A braided UHMWPE line, 1.1 mm thick, opens a prosthetic hand. It turns round two small wheels, one on a moving lever and one on the frame, and we want a single design for both, so 2,000 pieces a year.

Each wheel runs on a hardened, ground steel pin of 4 mm. The lever's fork is 3.3 mm wide at its narrowest and 15 mm across at its end, and the wheel has to stay inside that outline. The line's middle must run on a 10 mm circle, which the cable travel is worked out for.

On the lever's wheel both runs of the line pull nearly the same way. With 280 N on the line that makes up to 560 N on the pin. The line goes slack each time the hand closes and must not climb out. Grease is applied once.

At 560 N the pin presses on 4 × 3 mm of bore: 47 MPa, slow and rarely reached. Greased phosphor bronze takes that without a separate bush, so the wheel is one turned piece with a 4.06 mm bore.

It is 3 mm wide, which leaves 0.3 mm in the narrowest part of the fork. The 10 mm running circle puts the groove's root at 8.9 mm, half a line's thickness further in on each side. The groove is 2 mm wide with a round bottom, so the braid isn't pinched, and it leaves cheeks of 0.5 mm.

With an 11.5 mm rim the line lies wholly inside the groove, 0.2 mm below the edge, and tends to stay there when slack. Groove and bore are cut in one chucking so that they run true, and tumbling takes off edges that could cut the line.

The model, in build123d:

```python
"""Pulley."""

from build123d import *

PIN_D = 4
RUN = 0.06
PULLEY_D, PULLEY_W, PULLEY_PITCH_D, CABLE_D, GROOVE_W = 11.5, 3, 10, 1.1, 2

root = (PULLEY_PITCH_D - CABLE_D + GROOVE_W) / 2
with BuildPart() as pulley:
    with BuildSketch(Plane.XZ):
        Rectangle(PULLEY_D / 2, PULLEY_W, align=(Align.MIN, Align.CENTER))
        with Locations((root + GROOVE_W / 2, 0)):
            SlotCenterToCenter(GROOVE_W, GROOVE_W, mode=Mode.SUBTRACT)
    revolve(axis=Axis.Z)
    Hole((PIN_D + RUN) / 2)

result = pulley.part
```
